- Cross member under the load plate of a 10 t machinery skate, between two upright walls 248 mm apart.
- Datum: the floor, and the middle between the walls. The member's mid-plane lies 65 mm from the turntable's axis.
- The load plate's underside is at 130 mm and carries 98 kN, much of it on a bearing ring of 160 mm mean diameter. The floor pan's top is at 10 mm.
- A 15 mm wide drive belt crosses the member, 30.5 mm left of the middle, between heights of 30 and 101 mm. It must be threaded through at assembly.
- Cables cross in the middle at 103 mm, in a grommet for a 29 mm hole.
- Behind each wall an axle's M30 thread comes through, 62.5 mm high and 80.4 mm from the turntable's axis.
- 600 needed yearly.

The load plate would otherwise span 248 mm between the walls. At 65 mm from the axis this rib crosses under the 160 mm bearing ring in two places, about 47 mm either side of the middle, so it meets the load directly.

It is laser-cut from 12 mm S355 and uses the whole 120 mm from pan to plate. That makes it a deep beam and lets it back the pan.

The belt gets a window of 20 × 79 mm, which leaves 2.5 mm at each edge of the belt and at least 3 mm above and below. Its corners have a 4 mm radius. The 29 mm cable hole stands beside it with a 6 mm web.

Each end has a relief 8 mm deep and 50 mm high, centred on the axles' height. It keeps the rib and its weld off the thread.

The part in CadQuery (millimetres):

```python
"""Rib, drawn lying flat: y is the height above the floor, x = 0 the middle between the walls, and z runs through the thickness."""

import cadquery as cq

STANDING = (True, False, False)
SIDES = (1, -1)
WALL_TOP = 130
WALL_T = 12  # side plates and ribs
INNER_X = 124
INNER_BOTTOM = 10  # inner walls and ribs reach down to the belly pan and back it
RIB_RELIEF = (8, 50)  # keeps the rib and its welds off the axle's thread
BELT_WINDOW = (20, 25, 104)  # width, bottom and top
BELT_WINDOW_R = 4
CONDUIT_D, CONDUIT_WALL, CONDUIT_Z = 32, 1.5, 103
RIB_HOLE = CONDUIT_D - 2 * CONDUIT_WALL
WHEEL_D = 125
AXLE_Z = WHEEL_D / 2
GEARBOX_L = 84
GEARBOX_LAND = (108, 2)  # its raised mounting face
GEARBOX_FACE = (GEARBOX_LAND[0] + 1, 1)  # spot face for that on the inner wall, square to the seat
GEARBOX_X = INNER_X + GEARBOX_FACE[1]
LARGE_PULLEY_FACE = 19  # wider than the small pulley's flanges let the belt wander
BELT_X = GEARBOX_X - GEARBOX_L - 1 - LARGE_PULLEY_FACE / 2

wide, bottom, top = BELT_WINDOW
rib = cq.Workplane("XY", origin=(0, INNER_BOTTOM, 0)).box(
    2 * INNER_X, WALL_TOP - INNER_BOTTOM, WALL_T, centered=STANDING
)
relief = (
    cq.Workplane("XY")
    .rect(2 * RIB_RELIEF[0], RIB_RELIEF[1])
    .extrude(WALL_T)
    .edges("|Z")
    .fillet(WALL_T / 2)
)
for s in SIDES:
    rib = rib.cut(relief.translate((s * INNER_X, AXLE_Z, 0)))

conduit = cq.Workplane("XY").center(0, CONDUIT_Z).circle(RIB_HOLE / 2).extrude(WALL_T)
window = (
    cq.Workplane("XY", origin=(-BELT_X, bottom, 0))
    .box(wide, top - bottom, WALL_T, centered=STANDING)
    .edges("|Z")
    .fillet(BELT_WINDOW_R)
)
rib = rib.cut(conduit).cut(window)

result = rib
```
